Moving table of a ball screw axis. x from the centreline, y from its own middle, z from the base's underside, mm.
- Guide blocks: tops at z 47, 34 wide, centres (±40, ±41), M4 on a 26 square.
- Ball nut from the far end: axis z 33, body 28, flange 48 by 10 thick, 40 over flats, four M5 on a 38 circle.
- Tooling on top at z 77: M6 at x ±61.5, y ±30 and ±60; 5 mm dowels at x ±61.5, y 0.
- A top cover passes at z 64, up to x ±54.
- At the near end a fixed housing, 40 wide and with its top at z 52, enters 47 deep.
- Stops, 12 across, hit at (±31, 52) near and (±13, 57) far.
- Sensor flag on either side: M3 at y ±25, z 57.
- Base walls end at z 44; its trough has a floor 44 wide at z 7.5. Length at most 155.
- 60 kg; 1,075 N along y; up to 4 kN on a pair of stops in a crash, by estimate. 1,000 a year.

The section is the same from end to end, so 6063-T6 is extruded, sawn to 145 and machined from all six sides.

Two wings, 12 wide, rise to the tooling face and leave the cover its path over a deck at z 60. A boss between the blocks holds the nut in a 28 H7 bore, so the nut needs no aligning. The boss is 42 wide, 2 clear of the blocks. Its cut corners leave about 2.5 mm outside the lower M5 threads, the same as toward the bore.

A recess 50 across and 10 deep sets the nut's flange flush with the far end. At the near end a slot 44 wide and 59 deep passes over the housing.

The right blocks bear on a shoulder 1.5 high. The left shoulder stands 0.5 off, because two tight sides would fight over the rail spacing. The M4 heads sink and leave 4 mm under them. Two M3 holes in the slot's end are spare. Anodised.

The model, in build123d:

```python
"""Carriage."""

import math
from build123d import *

PITCH = {3: 0.5, 4: 0.7, 5: 0.8, 6: 1.0}
CORE = {3: 2.5, 4: 3.3, 5: 4.2, 6: 5.0}
CLEAR = {3: 3.4, 4: 4.5, 5: 5.5, 6: 6.6}
SINK = {3: 6, 4: 8, 5: 10, 6: 11}
LEAD_IN = 0.5
HALF_W = 67.5
SEAT_Z = 19
AXIS_Z = 33
RAIL_X = 40
BLOCK_W = 34
BLOCK_H = 28
BLOCK_HOLES = 26
BLOCK_PITCH = 82
CARRIAGE_L = 145
UNDER_Z, BLOCK_Z, LOW_DECK_Z, DECK_Z, WING_Z = 45.5, SEAT_Z + BLOCK_H, 55, 60, 77
DECK_X, WING_X, BLOCK_SCREW_Z = 32, 55.5, 51
BOSS_X, BOSS_Z, BOSS_CORNER = 21, 13, 7
RECESS_X, RECESS_L, RECESS_R = 22, 59, 6.5
FLOAT = 0.5  # the left blocks stand off their shoulder and follow their rail
FLANGE_ROOM_D, NUT_THREAD = 50, 12  # the nut's flange lies flush with the far end, and the bumpers bear on both
SPARE_BUMPERS = [(-10, 51), (10, 51)]
LOAD_X, LOAD_Y, LOAD_THREAD = 61.5, (-60, -30, 30, 60), 12
LOAD_PIN_D, LOAD_PIN_DEEP = 5, 8
FLAG_HOLE_Y, FLAG_HOLE_Z, FLAG_THREAD = 25, 57, 5
NUT_D = 28
NUT_FLANGE_T = 10
NUT_PCD = 38
BUMPER_THREAD = 5
DOWN = (Align.CENTER, Align.CENTER, Align.MAX)
TO_FAR = Rot(-90, 0, 0)
TO_NEAR = Rot(90, 0, 0)
TO_RIGHT = Rot(0, 90, 0)
TO_LEFT = Rot(0, -90, 0)


def on_circle(diameter, count=4, start=45):
    turns = [math.radians(start + 360 * k / count) for k in range(count)]
    return [(diameter / 2 * math.cos(a), diameter / 2 * math.sin(a)) for a in turns]


BLOCKS = [(s * RAIL_X, e * BLOCK_PITCH / 2) for s in (-1, 1) for e in (-1, 1)]
BLOCK_TAPS = [(u * BLOCK_HOLES / 2, v * BLOCK_HOLES / 2) for u in (-1, 1) for v in (-1, 1)]
BLOCK_SCREWS = [(x + u, y + v) for x, y in BLOCKS for u, v in BLOCK_TAPS]
LOAD_HOLES = [(s * LOAD_X, y) for s in (-1, 1) for y in LOAD_Y]
LOAD_PINS = [(s * LOAD_X, 0) for s in (-1, 1)]
NUT_SCREWS = [(x, AXIS_Z + z) for x, z in on_circle(NUT_PCD)]
NUT_Y = CARRIAGE_L / 2 - NUT_FLANGE_T


def across(y):
    """The plane across the module at y: x to the right, z up, its normal toward the near end, -y."""
    return Plane.XZ.offset(-y)


def drill(places, d, depth):
    with Locations(*places):
        Cylinder(d / 2, depth, align=DOWN, mode=Mode.SUBTRACT)


def drill_depth(size, thread):
    return thread + 3 * PITCH[size]


def tap(places, size, thread):
    """Blind tapped holes: the thread at its major diameter, and the core hole beyond it."""
    drill(places, size, thread)
    drill(places, CORE[size], drill_depth(size, thread))


def lead_in(places, d, size=LEAD_IN):
    with Locations(*places):
        Cone(d / 2, d / 2 + size, size, align=DOWN, mode=Mode.SUBTRACT)


def from_above(points, z):
    return [Pos(x, y, z) for x, y in points]


def from_near(points, y):
    return [Pos(x, y, z) * TO_NEAR for x, z in points]


def from_far(points, y):
    return [Pos(x, y, z) * TO_FAR for x, z in points]


def outline(corners):
    """A face inside corners (x, y) or (x, y, radius)."""
    with BuildSketch() as face:
        Polygon(*[c[:2] for c in corners], align=None)
        for x, y, radius in [c for c in corners if len(c) > 2]:
            fillet(face.vertices().sort_by_distance((x, y, 0))[0], radius)
    return face.sketch


def carriage_section(stock=0.0):
    """The carriage's extrusion; stock is what the mill takes off the block seats, their shoulders and the load faces."""
    edge = RAIL_X + BLOCK_W / 2
    boss = [(BOSS_X - BOSS_CORNER, BOSS_Z), (BOSS_X, BOSS_Z + BOSS_CORNER), (BOSS_X, BLOCK_Z - stock)]
    top = [(HALF_W, UNDER_Z), (HALF_W, WING_Z + stock), (WING_X, WING_Z + stock), (WING_X, LOW_DECK_Z), (DECK_X, LOW_DECK_Z), (DECK_X, DECK_Z)]
    right, left = [boss + [(x, BLOCK_Z - stock), (x, UNDER_Z)] + top for x in (edge - stock, edge + FLOAT - stock)]
    return right + [(-x, z) for x, z in reversed(left)]


with BuildPart() as carriage:
    with BuildSketch(across(0)):
        add(outline(carriage_section()))
    extrude(amount=CARRIAGE_L / 2, both=True)
    with BuildSketch():  # recess that passes over the fixed housing
        with Locations((0, -CARRIAGE_L / 2)):
            RectangleRounded(2 * RECESS_X, 2 * RECESS_L, RECESS_R)
    extrude(amount=WING_Z, mode=Mode.SUBTRACT)
    drill(from_far([(0, AXIS_Z)], CARRIAGE_L / 2), FLANGE_ROOM_D, NUT_FLANGE_T)
    drill(from_far([(0, AXIS_Z)], NUT_Y), NUT_D, CARRIAGE_L)  # H7: it pilots the nut's g6 body
    lead_in(from_far([(0, AXIS_Z)], NUT_Y), NUT_D)
    tap(from_far(NUT_SCREWS, NUT_Y), 5, NUT_THREAD)
    tap(from_near(SPARE_BUMPERS, RECESS_L - CARRIAGE_L / 2), 3, BUMPER_THREAD)
    drill(from_above(BLOCK_SCREWS, WING_Z), SINK[4], WING_Z - BLOCK_SCREW_Z)
    drill(from_above(BLOCK_SCREWS, BLOCK_SCREW_Z), CLEAR[4], BLOCK_SCREW_Z - BLOCK_Z)
    tap(from_above(LOAD_HOLES, WING_Z), 6, LOAD_THREAD)
    drill(from_above(LOAD_PINS, WING_Z), LOAD_PIN_D, LOAD_PIN_DEEP)
    sides = ((-HALF_W, TO_LEFT), (HALF_W, TO_RIGHT))
    tap([Pos(x, s * FLAG_HOLE_Y, FLAG_HOLE_Z) * way for x, way in sides for s in (-1, 1)], 3, FLAG_THREAD)

result = carriage.part
```
